The right wheel of a floor robot hangs on an arm, and its greased gears need a housing that keeps out dust; 60,000 robots are made a year. In mm behind and above the arm's 4 mm pivot pin, the wheel axle is at (60, 13) in an 8 × 16 × 5 ball bearing, the motor at (8, 24) with a 10 mm boss and two M2.5 screws 16 apart, two idlers of 29.6 diameter at (20.5, 11.1) and (37.8, 16.1) on 2 mm pins, and a spring pulls 11.5 N rearward at (3, 43), 11 outboard. Two fixed stops, from 0.5 inboard to 2.5 outboard, bound the arm's 25° of swing: they meet a round edge of 4.2 radius about that point, the front one with (16.5 × 60 − 11.5 × 43)/43 = 11.5 N as the robot stands. Outboard of the motor's face, the gears lie from 2.5 to 19, the last one 36.3 across on the axle, and a screwed cover, which also carries the outer ends of the axle and both pins, closes at 19.5; the pivot's lugs leave room from 23.75 inboard to 13.75 outboard, and the wheel, 10.5 inboard, brings 16.5 N and 0.94 N m.

One ABS moulding does both jobs: a separate arm would add a piece and a joint between wheel and pivot.

The pivot boss is 37 mm long and leaves 0.25 mm at each lug. The wheel's plane lies within that length, so its load doesn't overhang the bearing. A straight core pin makes the 4.15 mm bore.

The floor is 2 mm thick and the wall 1.8 mm at the rim, about 1 mm clear of the gears, which keeps grease in and dust out. The ball bearing sits between eight crush ribs, 15.92 mm across, that take up the moulding's scatter.

The spring's post is also one of four bosses for the cover's screws. The cover holds its far end, so 11.5 N bends it by 11.5 × 11 × 8.5/19.5 = 55 N mm, about 6 MPa on 4.6 mm. A rib props it from the floor. The idlers' pins are pressed into pads on the floor.

The part in build123d (millimetres):

```python
"""Right gear case, where it sits in the robot: x = 0 is the robot's middle, y runs rearward from the wheel's axle, and z up from the floor.
The pivot pin is at y = -60, z = 22, and the motor's face at x = -127.5. The left case is drawn, at +x, and mirrored."""

from functools import cache
from math import acos, atan2, cos, degrees, dist, radians, sin, tan
from build123d import *

THIN = 2
DRAFT = 1
DEEP_DRAFT = 0.6
BIG, SMALL = 2.9, 2.2  # thread-forming screws
PILOT = {BIG: 2.3, SMALL: 1.75}
BOSS = {BIG: 6, SMALL: 4.6}
SIDES = (1, -1)  # either side of the motor's shaft
WHEEL_D = 70
AXLE, PIVOT, WHEEL_MOTOR, HORN = (0, WHEEL_D / 2), (-60, 22), (-52, 46), (-57, 65)
HORN_R = 4.2
FINE = 0.6
COARSE = 0.8
PINION_N, IDLER_N, OUTPUT_N = 12, 48, 44
CASE_X, CASE_END = 127.5, 147
GEAR_X = (130.2, 134.7, 139.5)  # where the three stages begin
CASE_SCREWS = [HORN, (-34, 54.8), (-21, 17.6), (18, 48.5)]
PIVOT_X = (104, 141)
PIVOT_BORE = 4.15
SPRING_X = 138.5
SPRING_D = 7
MOTOR_SCREW = 8


def disc(d, x=0, y=0):
    with BuildSketch() as s:
        with Locations((x, y)):
            Circle(d / 2)
    return s.sketch


def outline(*corners):
    """A polygon through (x, y), or (x, y, radius) for a rounded corner."""
    with BuildSketch() as s:
        with BuildLine():
            Polyline([c[:2] for c in corners], close=True)
        make_face()
        for x, y, r in (c for c in corners if len(c) > 2 and c[2]):
            fillet(s.vertices().sort_by_distance((x, y, 0))[0], r)
    return s.sketch


def slot(a, b, width):
    with BuildSketch() as s:
        SlotCenterPoint(((a[0] + b[0]) / 2, (a[1] + b[1]) / 2), b, width)
    return s.sketch


def polar(r, degrees, about=(0, 0)):
    return about[0] + r * cos(radians(degrees)), about[1] + r * sin(radians(degrees))


def bearing_of(a, b):
    return degrees(atan2(b[1] - a[1], b[0] - a[0]))


def lobes(*circles, grow=0):
    """The taut outline round circles (x, y, radius), listed anticlockwise."""
    circles = [(x, y, r + grow) for x, y, r in circles]
    pairs = list(zip(circles, circles[1:] + circles[:1]))
    normals = [bearing_of(a, b) - degrees(acos((a[2] - b[2]) / dist(a[:2], b[:2]))) for a, b in pairs]
    with BuildSketch() as s:
        with BuildLine():
            for k, (a, b) in enumerate(pairs):
                sweep_angle = (normals[k] - normals[k - 1]) % 360
                ThreePointArc([polar(a[2], normals[k - 1] + sweep_angle * t, a) for t in (0, 0.5, 1)])
                Line(polar(a[2], normals[k], a), polar(b[2], normals[k], b))
        make_face()
    return s.sketch


def prism(sketch, z0, z1, taper=DRAFT, on=Plane.XY):
    """The sketch, laid at z0 and extruded to z1; it narrows toward z1 by the taper."""
    way = 1 if z1 > z0 else -1
    solid = Solid.extrude(sketch.face().moved(Pos(0, 0, z0)), (0, 0, z1 - z0))
    if taper:
        walls = [f for f in solid.faces() if abs(f.normal_at().Z) < 0.5]
        solid = solid.draft(walls, Plane((0, 0, z0), z_dir=(0, 0, way)), taper)
    return solid.moved(Location(on))


def peg(d, at, z0, z1, taper=DRAFT, on=Plane.XY):
    """A round boss, pin or hole, d across at z0."""
    base = Plane((at[0], at[1], z0), z_dir=(0, 0, 1 if z1 > z0 else -1))
    high = abs(z1 - z0)
    solid = Solid.make_cone(d / 2, d / 2 - high * tan(radians(taper)), high, base) if taper else Solid.make_cylinder(d / 2, high, base)
    return solid.moved(Location(on))


def turned(*profile, at=(0, 0), on=Plane.XY):
    """The profile of (radius, z) or (radius, z, corner radius), revolved about z."""
    return Solid.revolve(Plane.XZ * outline(*profile).face(), 360, Axis.Z).moved(Location(on) * Pos(*at))


def cut(*tools):
    add(list(tools), mode=Mode.SUBTRACT)


def fuse(*solids):
    add(list(solids))


def along_x(sketch, x0, x1, taper=0):
    """A sketch in y and z, extruded along x."""
    return prism(sketch, x0, x1, taper, Plane.YZ)


def along_y(sketch, y0, y1, taper=0):
    """A sketch in x and z, extruded along y."""
    return prism(sketch, -y0, -y1, taper, Plane.XZ)


def lean(high, draft):
    return high * tan(radians(draft))


def boss(at, root, tip, screw=BIG, on=Plane.XY):
    return peg(BOSS[screw], at, tip, root, -DEEP_DRAFT, on)


def pilot(at, mouth, floor, screw=BIG, on=Plane.XY):
    """A cored hole for a thread-forming screw, with its lead-in."""
    r, step = PILOT[screw] / 2, 0.4 if floor > mouth else -0.4
    return turned((0, mouth), (r + 0.3, mouth), (r, mouth + step), (r - lean(abs(floor - mouth), 0.55), floor), (0, floor), at=at, on=on)


def seat(d, at, mouth, floor, on=Plane.XY):
    """A straight bore with a lead-in."""
    step = 0.3 if floor > mouth else -0.3
    return turned((0, mouth), (d / 2 + 0.3, mouth), (d / 2, mouth + step), (d / 2, floor), (0, floor), at=at, on=on)


def bearing_seat(at, mouth, floor, on):
    """For a 688 bearing: a drafted bore with eight straight crush ribs, which take up the moulding's scatter."""
    way = 1 if mouth > floor else -1
    crush = along_y(outline((7.96, floor), (8.5, floor), (8.5, floor + 4.4 * way), (7.96, floor + 3.4 * way)), -1, 1)
    bore = turned((0, mouth), (8.2, mouth), (8.1, floor), (0, floor))
    return bore.cut(*(crush.moved(Rot(0, 0, a)) for a in range(0, 360, 45))).solid().moved(Location(on) * Pos(*at))


def meeting(a, ra, b, rb):
    """The point ra from a and rb from b, on the right of the way from a to b."""
    d = dist(a, b)
    return polar(ra, bearing_of(a, b) - degrees(acos((ra * ra + d * d - rb * rb) / (2 * ra * d))), a)


def mirrored(piece):
    with BuildPart() as p:
        add(mirror(piece, Plane.YZ, mode=Mode.PRIVATE))
    return p.part


FINE_REACH, COARSE_REACH = FINE * (PINION_N + IDLER_N) / 2, COARSE * (PINION_N + OUTPUT_N) / 2
IDLER_2 = polar(COARSE_REACH, 172, AXLE)
IDLER_1 = meeting(WHEEL_MOTOR, FINE_REACH, IDLER_2, FINE_REACH)
WHEEL_MOTOR_PHASE = bearing_of(WHEEL_MOTOR, IDLER_1) + 90
PIN_SEAT = 1.98
PIN_X = CASE_X + 1


def case_plan(grow=0):
    return lobes((*WHEEL_MOTOR, 11.2), (*IDLER_1, 15.8), (*AXLE, 19.2), grow=grow)


def horn_plan():
    return lobes((*WHEEL_MOTOR, 9), (*HORN, HORN_R))


def motor_screws(at, phase):
    return [polar(s * MOTOR_SCREW, phase, at) for s in SIDES]


def motor_seat(at, phase, x):
    return [along_x(disc(10.1, *at), x, x + THIN), *(along_x(disc(2.8, *hole), x, x + THIN) for hole in motor_screws(at, phase))]


def pivot_core():
    """A straight pin, drawn before the mould opens."""
    return seat(PIVOT_BORE, PIVOT, *PIVOT_X[::-1], Plane.YZ).fuse(peg(PIVOT_BORE + 0.6, PIVOT, PIVOT_X[1], CASE_END + 5, 0, Plane.YZ)).solid()


@cache
def make_left_gear_case(cored=True):
    inside, on = CASE_X + THIN, Plane.YZ
    with BuildPart() as p:
        add(along_x(case_plan(1.8), CASE_END, CASE_X, -DEEP_DRAFT))
        fuse(along_x(horn_plan(), CASE_X, inside), along_x(lobes((*PIVOT, 4.7), (*IDLER_1, 8)), CASE_X, inside, DRAFT))
        fuse(*(peg(8.6, PIVOT, end, CASE_X + 1, -DEEP_DRAFT, on) for end in PIVOT_X))
        fuse(along_x(slot(PIVOT, polar(8, bearing_of(PIVOT, IDLER_1), PIVOT), 3), PIVOT_X[1] - 1, CASE_X + 1, -DEEP_DRAFT))
        fuse(along_x(slot(HORN, polar(10, -42, HORN), 1.6), CASE_X + 1, SPRING_X - SPRING_D / 2 - 0.5, DRAFT))  # props the spring's post, whose far end the cover carries
        cut(along_x(case_plan(), CASE_END, inside, DEEP_DRAFT))
        fuse(*(boss(at, CASE_X, CASE_END, SMALL, on) for at in CASE_SCREWS), peg(19.6, AXLE, GEAR_X[1] - 0.5, CASE_X + 1, -DRAFT, on))
        fuse(peg(6, IDLER_1, CASE_X + 1, GEAR_X[0] - 0.1, 0, on), peg(4.6, IDLER_2, GEAR_X[1] - 0.1, CASE_X + 1, -DEEP_DRAFT, on))
        cut(*(pilot(at, CASE_END, inside + 2, SMALL, on) for at in CASE_SCREWS), peg(PIN_SEAT, IDLER_1, GEAR_X[0], PIN_X, 0, on), peg(PIN_SEAT, IDLER_2, PIN_X, GEAR_X[1], 0, on))
        cut(bearing_seat(AXLE, CASE_X, CASE_X + 5, on), peg(13.8, AXLE, CASE_X, GEAR_X[1], DRAFT, on))
        cut(*motor_seat(WHEEL_MOTOR, WHEEL_MOTOR_PHASE, CASE_X))
        if cored:
            cut(pivot_core())
    return p.part


@cache
def make_right_gear_case(cored=True):
    return mirrored(make_left_gear_case(cored))


result = make_right_gear_case()
```
